- Job: a pump's plastic stator is bolted to a metal duct by four long M6 bolts. One of these parts surrounds each bolt, so that the bolt stays tight although plastic creeps.
- Datum: the duct's flange face, on which the part stands.
- The stator's flange is PA12, 8 mm thick. Its rear face lies 100.8 mm from the datum when the stack is just closed. A steel washer, 18 mm across, lies on it under the bolt's head.
- The part passes through 10.5 mm holes in the flange and in a plastic frame.
- The flange must still be pressed lightly onto the pump, by a few tenths of a millimetre of spring.
- Bolt load: about 5 kN each.
- Runs in sea water. Bolts and washers are stainless steel; a zinc anode is wired to one of the bolts, and so to the duct and the other bolts.
- 400 a year.

If the plastic carried the bolt's full load it would creep, and the bolt would go slack. So a metal tube takes most of it, and the tube's length decides how far the flange is sprung.

I make it 100.5 mm, 0.3 mm shorter than the closed stack. The washer first bends the flange by that much, then lands on the tube, which takes the rest of the load.

The tube is 10 mm outside, to pass the 10.5 mm holes, with a 1.5 mm wall, which leaves a 7 mm bore for the M6 bolt. Its section is π/4 × (10² − 7²) = 40 mm², so 5 kN gives 125 MPa, below the yield of 6063-T6. Under that load it shortens by 125/69,000 × 100.5 = 0.18 mm, and the flange is sprung by about 0.5 mm in all.

It is sawn from drawn tube and faced on the lathe, since length is the one size that matters. Anodising protects it from sea water only while it is whole. Where the washer or the bolt rubs through it, the stainless steel would eat the aluminium, so the tube also relies on the zinc anode, which must be renewed in time. The zinc hardly reaches into the narrow bore, so the bolt's plain shank is greased before it goes in; its thread stays clean.

The model, in CadQuery:

```python
"""Pump spacer. Runs from the duct's flange through transom and stator to each pump bolt's washer: it limits the squeeze on the plastic flange, and bears the rest of the preload."""

import cadquery as cq

TRANSOM_Y = 970  # rear face of the transom, the plastic frame that the part passes through
PLATE = 12
DUCT_BOND = 0.8  # elastic adhesive between the duct's flange and the transom
PUMP_FLANGE = 8
HOUSING_LENGTH = 80
STATOR_Y = TRANSOM_Y + HOUSING_LENGTH
SPACER_TUBE = (10, 1.5)
SPACER_SHORT = 0.3
FLANGE_Y = TRANSOM_Y - PLATE - DUCT_BOND

spacer = (
    cq.Workplane("XY")
    .circle(SPACER_TUBE[0] / 2)
    .circle(SPACER_TUBE[0] / 2 - SPACER_TUBE[1])
    .extrude(STATOR_Y + PUMP_FLANGE - FLANGE_Y - SPACER_SHORT)
)

result = spacer
```
